Under the top edge of each side of a furnace shell lies a bar that takes the top cover's screws. The left one also anchors the door's upper hinge. Both should be the same piece. Datum: the shell's front and the side's outer face; x inward, y back.

- Shell: 1.5 mm sheet, 620 mm deep. The bar lies against the underside of its top rim, which ends at x 28.
- Top cover: 1.5 mm thick, edge at x 29. M4 screws from above at x 38, y 44 and 566.
- Cross rails, front and rear: they rest on the bar from x 28.5 inward, up to y 28 and from y 592.
- Hinge, left only: M5 screws from above at x 13, y 20, 45 and 70. Its pivot is at y −24.
- Door: allow 360 N at the upper pivot, in any level direction: about 95 N from its weight, the rest from a shove against its opening stop.
- 600 a year.

The door can pull the upper pivot sideways with 360 N. That acts 69 mm ahead of the middle hinge screw, so the front screw sees 360 / 3 + 360 × 69 / 50 = 620 N. The shell's 1.5 mm sheet would hold an M5 thread by barely two turns. A 5 mm bar gives six, and seven for the cover's M4.

The bar is 44 mm wide, from x 3 to 47. That takes in the hinge screws near the outer edge and the cover screws, with 7 mm of steel beyond their threads. Its 600 mm length, from y 5 to 605, puts it under both cross rails.

The cover's threads lie 261 mm either side of the bar's middle. Given half a turn, the same piece therefore fits the right side, where the three hinge threads stay empty.

S235 plate is laser-cut and tapped. It needs no bends, and it welds to the shell.

The model, in FreeCAD:

```python
"""Cover ledge, as it lies on the left side: x inward, y back, z up.

The origin is the middle of its underside, 25 mm in from the side's outer face and 305 mm back from the shell's front.
COVER_SCREWS, PIVOT_X and LEDGE_X are measured from the shell's middle.
"""

import FreeCAD as App
import Part
from FreeCAD import Vector

SIDES = (-1, 1)
DEPTH = 620
COVER_KEY = -5  # its screws lie off centre, so the cover fits one way only
COVER_SCREWS = [(s * 287, COVER_KEY + k * 261) for s in SIDES for k in SIDES]
LEDGE_W, LEDGE_L, LEDGE_X = 44, 600, 300
PIVOT_X = -312
HINGE_T = 5
HINGE_SCREW_YS = (20, 45, 70)
LEDGE_HINGE_HOLES = [(PIVOT_X + LEDGE_X, y - DEPTH / 2 - COVER_KEY) for y in HINGE_SCREW_YS]
LEDGE_COVER_HOLES = [(x + LEDGE_X, y - COVER_KEY) for x, y in COVER_SCREWS if x < 0]


def holes(piece, points, d, reach):
    """Holes in the piece, at points of the XY plane and reach deep to both sides of it."""
    return piece.cut([Part.makeCylinder(d / 2, 2 * reach, Vector(x, y, -reach)) for x, y in points])


def plate(width, height, t, radius):
    flat = Part.makeBox(width, height, t, Vector(-width / 2, -height / 2, 0))
    corners = [e for e in flat.Edges if e.BoundBox.ZLength > t / 2]
    return flat.makeFillet(radius, corners)


ledge = plate(LEDGE_W, LEDGE_L, HINGE_T, 2)
ledge = holes(ledge, LEDGE_HINGE_HOLES, 5, HINGE_T)
ledge = holes(ledge, LEDGE_COVER_HOLES, 4, HINGE_T)

result = ledge
Part.show(result)
```
